Behind its wheels, a robot vacuum carries a flat water tank that wipes the floor. The user takes the wiping part off to wash it.

Coordinates: from the robot's centre, y to the rear.

1. The tank's flat underside is 2.5 mm above the floor. It is bounded by a 150 mm radius and by a straight front edge at y 57.7, where a ramp rises forward.
2. Three hook tapes, 112 x 16 mm, lie in pockets at (-64, 68), (64, 68) and (0, 123). Their loop halves are sewn to this part.
3. Water seeps from felt wicks at x -80, 0 and 80, y 97, at about 1.5 ml/min in all. It must be drawn out and spread.
4. Light, even pressure; low drag at 0.3 m/s.
5. 100,000 a year.

The part has to draw water from three points, spread it and press lightly on the floor. Microfibre does the first two by its fine fibres, and it washes well.

The pressure comes from thickness. A 3 mm pile in a 2.5 mm gap is squeezed by 0.5 mm over the whole underside; a much thicker pile would lift the tail and take load off the wheels.

The outline follows the tank's 150 mm radius, so it wipes the full width that the tank can back up. The front edge is at y 58, just behind the foot of the ramp. Further forward it would hang loose and catch on door strips. The two front tapes lie close to that edge and hold it down where the floor tries to roll it back. It is die-cut flat from sheet, with 6 mm corners. A cold die would leave a raw edge, which frays and sheds fibres in the wash, so the cut must be ultrasonic: it melts the edge shut and adds no thickness.

CAD program (build123d, mm):

```python
"""Mop cloth."""

import math
from build123d import *

DRAFT = 1.0
FAR = 200
TANK_R = 150
TANK_Y = 48
CLOTH_Y, CLOTH_T = 58, 3                                # the whole of the tank's bottom presses the pile by 0.5


def outline(*corners):
    """A polygon; a corner's third number is its radius."""
    area = sum(a[0] * b[1] - a[1] * b[0] for a, b in zip(corners, corners[1:] + corners[:1]))
    with BuildSketch() as sketch:
        Polygon(*[c[:2] for c in corners[::1 if area > 0 else -1]], align=None)
        for x, y, r in (c for c in corners if len(c) == 3):
            fillet(sketch.vertices().sort_by_distance((x, y, 0))[0], r)
    return sketch.face()


def rect(x0, x1, y0, y1, r=0):
    return outline(*[(x, y, r) if r else (x, y) for x, y in ((x0, y0), (x1, y0), (x1, y1), (x0, y1))])


def segment(radius, within, r=0):
    """What a disc about the robot's centre has in common with another outline."""
    with BuildSketch() as sketch:
        with Locations(Rot(0, 0, -90 if within.center().Y > 0 else 90)):
            Circle(radius)
        add(within, mode=Mode.INTERSECT)
        if r:
            fillet(sketch.vertices(), r)
    return sketch.face()


def pad(face, z0, z1, draft=DRAFT):
    """An outline at z0, extruded up or down to z1; it narrows on the way by the draft."""
    way = (0, 0, math.copysign(1, z1 - z0))
    solid = extrude(Pos(0, 0, z0) * face, abs(z1 - z0), dir=way, mode=Mode.PRIVATE).solid()
    sides = [f for f in solid.faces() if abs(f.normal_at().Z) < 0.5]
    return solid.draft(sides, Plane((0, 0, z0), z_dir=way), draft) if draft else solid


def join(*solids):
    add(list(solids))


def tank_outline(inset, front=TANK_Y):
    return segment(TANK_R - inset, rect(-FAR, FAR, front + inset, FAR), 6 - inset)


with BuildPart() as cloth:
    join(pad(tank_outline(0, CLOTH_Y), 0, CLOTH_T, 0))

result = cloth.part
```
